The idler at the free end of each robot track is made in two pieces, joined for good. This is the inner one: it supports the links and holds the inner bearing. All distances are from the robot's centre line, in mm.

Rows of guide horns, 1.8 wide, run at 49 and 65.5. The links' underside passes 23.86 from the axis at its nearest.

The bearing is 4 x 8 x 3 with a 9.2 x 0.6 flange, which seats at 46, facing the robot. A 6 mm sleeve runs from it to the outer bearing, and the sleeve alone must set their spacing.

The outer piece is ABS. It meets this one at 63.5, and its 12 mm spigot reaches in to 60.5.

The track pulls with up to 12 N at about 200 rpm, in a dry classroom. We make 8,000 a year.

ABS bonds to the ABS outer piece with solvent cement, and it moulds well in thin walls.

The rim runs from 51 to 63.5, which leaves 1.1 mm to each row of horns. Its 23.8 mm radius meets the links just where they lie flat. One degree of draft takes it to 23.6 at the inner end. The rim is about 2 mm thick and open toward the robot. A 2 mm web and six 1.2 mm ribs tie it to the hub.

The hub projects 5 mm beyond the rim to reach the bearing. The seat is 0.03 mm a side under the bearing's size for a press fit, and 0.2 deeper than the ring, so the flange sets the position.

The socket for the spigot has 0.05 mm a side for cement and is 3.3 mm deep. The spare 0.3 keeps the spigot off its floor, so only the sleeve spaces the bearings.

CAD program (CadQuery, mm):

```python
"""Idler drum. The web's outer face lies at z = 0, DRUM_TO from the centre line."""

import math
import cadquery as cq

EDGE = 0.3  # chamfer on turned ends
DRAFT = math.tan(math.radians(1))
WALL = 2
IDLER_R = 23.8
DRUM_FROM = 51
DRUM_TO = 63.5
BEARING_D = 8
BEARING_W = 3
FLANGE_W = 0.6
IDLER_HUB_FROM = 46
IDLER_HUB_R = 6
SPIGOT_L = 3
DRUM_RIBS = 6
SLEEVE_D = 6
SPIGOT_ROOM = 0.3
SQUEEZE = 0.03
BOND_LINE = 0.05
INSIDE_R = 0.6
BEARING_SEAT, BEARING_GRIP = BEARING_W - FLANGE_W + 0.2, BEARING_D / 2 - SQUEEZE


def turned(profile):
    """Revolves a closed (r, z) profile about Z. A third number rounds its corner."""
    points = [corner[:2] for corner in profile]
    section = cq.Sketch().polygon(points + points[:1])
    for r, z, radius in (corner for corner in profile if len(corner) > 2):
        section.reset().vertices(cq.selectors.NearestToPointSelector((r, z, 0))).fillet(radius)
    return cq.Workplane("XZ").placeSketch(section.reset()).revolve(360, (0, 0, 0), (0, 1, 0))


rim, end, socket, floor = DRUM_FROM - DRUM_TO, IDLER_HUB_FROM - DRUM_TO, IDLER_HUB_R + BOND_LINE, -SPIGOT_L - SPIGOT_ROOM
ribs = (
    cq.Workplane("XY")
    .workplane(offset=WALL, invert=True)
    .polarArray((IDLER_HUB_R + IDLER_R - 2) / 2, 0, 360, DRUM_RIBS)
    .rect(IDLER_R - IDLER_HUB_R, 1.2)
    .extrude(7, taper=1)
    .cut(cq.Workplane("XY").circle(IDLER_HUB_R + WALL / 2).extrude(floor - 0.5))
)
drum = turned([
    (IDLER_R, 0), (IDLER_R + rim * DRAFT, rim), (IDLER_R - WALL + 0.1, rim), (IDLER_R - WALL - 0.2, -WALL, INSIDE_R),
    (IDLER_HUB_R + WALL, -WALL, INSIDE_R), (IDLER_HUB_R + WALL - 0.2, floor - 1), (IDLER_HUB_R, floor - WALL, INSIDE_R), (IDLER_HUB_R - 0.25, end),
    (BEARING_GRIP + EDGE, end), (BEARING_GRIP, end + EDGE), (BEARING_GRIP, end + BEARING_SEAT), (SLEEVE_D / 2 + 0.6, end + BEARING_SEAT),
    (SLEEVE_D / 2 + 0.9, floor), (socket, floor), (socket, -EDGE), (socket + EDGE, 0),
]).union(ribs)

result = drum
```
